Three proximity switches tell the control where our toggle clamp stands. They watch a 14 mm rod that comes straight out of the rear platen's back and travels 458 mm. A dog on it is 24 mm across. Please design the switches' carrier, 60 a year.

Datum: the rod's axis and the platen's back; mm.

- Platen: two M8 threads, 30 from the rod toward the machine's middle, one 20 below it and one 40 above.
- Switches: M18x1, at 70, 455 and 535 behind the platen. They look at the rod from outside. The nose is 12 long from its collar, and takes a lock nut 4 thick. Leave 2 to 3 between nose and dog.
- The first switch must act only in the crosshead's last 4 mm, so it has to be set on the machine.
- A ring gear with an 800 bore turns round all this, up to 50 behind the platen. The rod is 355 outward of the gear's axis and 25 below it.

The switches need one straight carrier beside the rod, fixed only at the platen. An angle does this: a 625 mm leaf along the rod and a short foot for the two M8 screws. It is laser cut from 6.35 mm S355, folded once at an 11 mm inside radius, and powder coated.

One slot, 19 mm wide and 513 mm long, takes all three switches. Each can be slid and clamped anywhere, which the first one needs to be set within 4 mm.

The leaf's inner face is 20 mm from the rod's axis. A 12 mm nose through 6.35 mm of steel then ends 2.35 mm from the dog, with room for the lock nut. Folding alone does not hold this gap: half a degree out, which is usual, shifts the leaf by 4.7 mm at the farthest switch, whose nose then hits the dog or stands too far from it. Each rail is therefore trued after folding and before coating, until its leaf is square to the foot within 0.3 mm at 535 mm. On the machine it is shifted until the nearest nose stands 2.5 mm from the dog, and only then are its two screws tightened; their 9 mm holes leave 0.5 mm either way for this. The farthest nose then stands 2.2 to 2.8 mm from the dog. With so small a gap the leaf must not sway, and at half the thickness it would be an eighth as stiff sideways. Its outer corner passes 13 mm inside the ring gear.

The rod passes through a 17 mm hole in the foot. This starts only 0.5 mm from the bend, so it is drilled after folding, which would pull it out of round.

CAD program (build123d, mm):

```python
"""Signal rail."""

from functools import cache
from math import acos, sin, tan
from build123d import *

def rect(us, vs, r=0):
    """Corners of a rectangle; a single number is a half width."""
    (u0, u1), (v0, v1) = (s if isinstance(s, (tuple, list)) else (-s, s) for s in (us, vs))
    return [(u0, v0, r), (u1, v0, r), (u1, v1, r), (u0, v1, r)]


T6 = 6.35
CLEAR = {4: 4.5, 5: 5.5, 6: 6.6, 8: 9, 10: 11, 12: 13.5, 16: 17.5, 20: 22, 24: 26}  # ISO 273
SIGNAL_AT = (-355, -25)
SIGNAL_RAIL_Y = -375
SIGNAL_D = 14
SIGNAL_RAIL_SCREWS = [(-325, -45), (-325, 15)]
WHITE = "#eef1f0 paint"
ADD = Mode.ADD
CUT = Mode.SUBTRACT
WAYS = {"+X": (1, 0, 0), "-X": (-1, 0, 0), "+Y": (0, 1, 0), "-Y": (0, -1, 0), "+Z": (0, 0, 1), "-Z": (0, 0, -1)}
CENTRE = [(0, 0)]


def shifted(places, by):
    return [(u + by[0], v + by[1]) for u, v in places]


def square_to(axis, level):
    return {"X": Plane.YZ.offset(level), "Y": Plane.XZ.offset(-level), "Z": Plane.XY.offset(level)}[axis]


def outline(points):
    """A face through corners (u, v) or (u, v, radius)."""
    corners = []
    for before, here, after in zip([points[-1], *points], points, [*points[1:], points[0]]):
        p = Vector(*here[:2])
        if len(here) < 3 or not here[2]:
            corners.append([p])
            continue
        a, b = (Vector(*before[:2]) - p).normalized(), (Vector(*after[:2]) - p).normalized()
        half = acos(a.dot(b)) / 2
        reach = here[2] / tan(half)
        corners.append([p + a * reach, p + (a + b).normalized() * (here[2] / sin(half) - here[2]), p + b * reach])
    edges = []
    for here, after in zip(corners, [*corners[1:], corners[0]]):
        if len(here) == 3:
            edges.append(Edge.make_three_point_arc(*here))
        if (after[0] - here[-1]).length > 1e-6:
            edges.append(Edge.make_line(here[-1], after[0]))
    return Face(Wire(edges))


def prism(axis, shape, a, b, mode=ADD):
    """Sketches a face or its corners square to the axis, and extrudes it from a to b."""
    with BuildSketch(square_to(axis, min(a, b))) as sketch:
        add(shape if isinstance(shape, Face) else outline(shape))
    extrude(sketch.sketch, amount=abs(b - a), dir=WAYS["+" + axis], mode=mode)


def boss(axis, d, a, b, places=CENTRE, mode=ADD):
    with BuildSketch(square_to(axis, min(a, b))) as sketch:
        with Locations(*places):
            Circle(d / 2)
    extrude(sketch.sketch, amount=abs(b - a), dir=WAYS["+" + axis], mode=mode)


def holes(axis, d, a, b, places=CENTRE):
    boss(axis, d, a, b, places, CUT)


def folded(path, t):
    """The section of a sheet that lies to the left of the path, bent at an inside radius of 1.25 thicknesses, or at a point's own."""
    points, insides = [Vector(*p[:2]) for p in path], [p[2] if len(p) > 2 else 1.25 * t for p in path]
    ways = [(b - a).normalized() for a, b in zip(points, points[1:])]
    near, far = [], []
    for p, r, a, b in zip(points, insides, [ways[0], *ways], [*ways, ways[-1]]):
        q = p + Vector(-a.Y - b.Y, a.X + b.X) * (t / (1 + a.dot(b)))
        turn = a.cross(b).Z
        radii = (0, 0) if abs(turn) < 1e-9 else (r + t, r) if turn > 0 else (r, r + t)
        near.append((p.X, p.Y, radii[0]))
        far.append((q.X, q.Y, radii[1]))
    return near + far[::-1]


PIECES = {}


def listed(name, shape, **entry):
    PIECES[name] = entry
    shape.label = name
    return shape


def piece(**entry):
    """Lists what make_side_plate() builds as the piece "Side plate"."""
    def wrap(function):
        word = function.__name__.removeprefix("make_")
        folder = {} if "bought" in entry else {"folder": word}
        return cache(lambda: listed(word.replace("_", " ").capitalize(), function(), **folder, **entry))
    return wrap


def made(material, finish, **more):
    return piece(material=material, finish=finish, **more)


@made("structural steel S355", WHITE)
def make_signal_rail():
    """Origin: on the platen's back, in the leaf's inner face, level with the ring gear's axis, which is 25 above the rod's."""
    with BuildPart() as p:
        prism("Z", folded([(0, 75), (0, -T6, 11), (-625, -T6)][::-1], T6), -64, 30)  # true it before coating: leaf square to the foot within 0.3 at 535
        prism("Y", rect((-565, -52), (SIGNAL_AT[1] - 9.5, SIGNAL_AT[1] + 9.5), 9), -T6, 0, CUT)
        holes("X", CLEAR[8], -T6, 0, shifted(SIGNAL_RAIL_SCREWS, (-SIGNAL_RAIL_Y, 0)))  # before tightening, set 2.5 between the dog and the nearest nose
        holes("X", SIGNAL_D + 3, -T6, 0, shifted([SIGNAL_AT], (-SIGNAL_RAIL_Y, 0)))
    return p.part


result = make_signal_rail()
```
